Three cylinder rods in a casting machine, 90 a year, each end in a crosshead that drives a toggle link and keeps side force off the rod. From the centre of its 25 mm cross pin, on the rod's axis, the rod's shoulder is 40 mm behind with 19 mm of M20 × 1.5 thread ahead of it, the link is 24 mm thick with an eye of 19 mm radius and swings above, a hardened way lies 56 mm below, and fixed lips, 46.5 mm apart in a channel 82.2 mm wide, face down 43.95 mm below. It slides 65 mm, partly in a 60 mm bore, pressed down by up to 26.6 × tan 62.7° = 51.5 kN in locking and lifted by up to 19.5 × tan 62.7° = 37.8 kN in unlocking, over an oil hole in the way that lies 33 mm behind the pin at lock and 32 mm ahead when open.

Side force nearly twice the rod's has to go into the way, so the rod's end becomes a sliding shoe. Aluminium bronze runs on oiled, hardened steel without seizing, and one milled block serves as fork and bearing.

The shoe is 78 × 82 mm and lies centrally under the pin, so the force doesn't tip it. Less its oil grooves, the sole bears 51,500 / 5,600 = 9 N/mm². In unlocking, its 12 mm wings bear on the lips with 37,800 / 2,770 = 14 N/mm², and each bends at 18,900 × 9.6 / (78 × 12² / 6) = 97 N/mm². Their play under the lips is 0.05 mm.

A groove 66 mm long meets the oil hole at both ends of the stroke. A cross groove and two 4 mm holes take oil up to the lips.

The fork is 24.2 mm wide. Its ears are reamed in one pass, and one is tapped M6 for a screw that keeps the pin. The upper body is rounded to 59 mm for the bore.

CAD program (CadQuery, mm):

```python
"""Clevis. A crosshead, with its shoe square under the pin.

The origin is the pin's centre; x points back to the rod, and y down to the way.
"""

import cadquery as cq

SIDES = (1, -1)
CLEARANCE = {3: 3.4, 4: 4.5, 5: 5.5, 6: 6.6, 8: 9, 10: 11, 12: 13.5, 16: 17.5, 20: 22}
DRIVE_EYE = 19
TONGUE_W = 24
DRIVE_PIN = 25
PIN_SCREW = 6
SHOE_W = 82
SHOE_TOE = 38
SHOE_RIB = 28
SHOE_Y = (44, 56)
SHOE_GROOVE, SHOE_OIL_Z, OIL_HOLE = (33, 3, 1), 32, 4  # half length, half width and depth of the oil grooves in the sole; holes up to the lips
CLEVIS_D, CLEVIS_NOSE, CLEVIS_FORK, CLEVIS_FLATS, CLEVIS_TAIL, CLEVIS_THREAD = 59, 22, DRIVE_EYE + 1, 45, 40, (20, 1.5)
EAR_Z, EAR_TAP = (CLEVIS_FLATS + TONGUE_W) / 4, 24  # the set screw lies in one ear, down a clear hole


def block(x0, x1, y0, y1, z0, z1):
    return cq.Workplane("XY").box(x1 - x0, y1 - y0, z1 - z0, centered=False).translate((x0, y0, z0))


def rod(d, start, length):
    """A round boss or hole that runs from start along x."""
    return cq.Workplane("YZ", origin=start).circle(d / 2).extrude(length)


def shoe_grooves():
    """One along the sole and one across it."""
    long, wide, depth = SHOE_GROOVE
    sizes = [(2 * long, 2 * wide), (2 * wide, 2 * (SHOE_OIL_Z + wide))]
    return [
        cq.Workplane("XZ", origin=(0, sole, 0)).rect(*size).extrude(depth).edges("|Y").fillet(2.5)
        for size in sizes
    ]


(top, sole), side, wing = SHOE_Y, CLEVIS_FLATS / 2, SHOE_W / 2

web = (
    cq.Workplane("XY")
    .polyline([(-CLEVIS_NOSE, 0), (CLEVIS_TAIL, 0), (CLEVIS_TAIL, top), (-SHOE_TOE, top), (-SHOE_TOE, SHOE_RIB), (-CLEVIS_NOSE, SHOE_RIB)])
    .close()
    .extrude(side, both=True)
    .edges(cq.selectors.NearestToPointSelector((-CLEVIS_NOSE, SHOE_RIB, 0)))
    .fillet(8)
)
fork = (
    block(-SHOE_TOE, CLEVIS_FORK, -CLEVIS_D, SHOE_RIB, -TONGUE_W / 2 - 0.1, TONGUE_W / 2 + 0.1)
    .edges("|X")
    .fillet(8.5)
)

clevis = (
    rod(CLEVIS_D, (-CLEVIS_NOSE, 0, 0), CLEVIS_NOSE + CLEVIS_TAIL)
    .intersect(block(-CLEVIS_NOSE, CLEVIS_TAIL, -CLEVIS_D, 0, -side, side))
    .union(web)
    .union(block(-SHOE_TOE, CLEVIS_TAIL, top, sole, -wing, wing))
    .cut(fork)
    .cut(cq.Workplane("XY").circle(DRIVE_PIN / 2).extrude(side, both=True))
    .cut(rod(CLEVIS_THREAD[0], (CLEVIS_FORK, 0, 0), CLEVIS_TAIL))  # takes the rod
    .cut(rod(PIN_SCREW, (0, 0, EAR_Z), EAR_TAP))  # M6
    .cut(rod(CLEARANCE[PIN_SCREW], (EAR_TAP, 0, EAR_Z), CLEVIS_TAIL))
)
for groove in shoe_grooves():
    clevis = clevis.cut(groove)
clevis = clevis.cut(
    cq.Workplane("XZ", origin=(0, sole, 0))
    .pushPoints([(0, s * SHOE_OIL_Z) for s in SIDES])
    .circle(OIL_HOLE / 2)
    .extrude(sole - top)
)

result = clevis
```
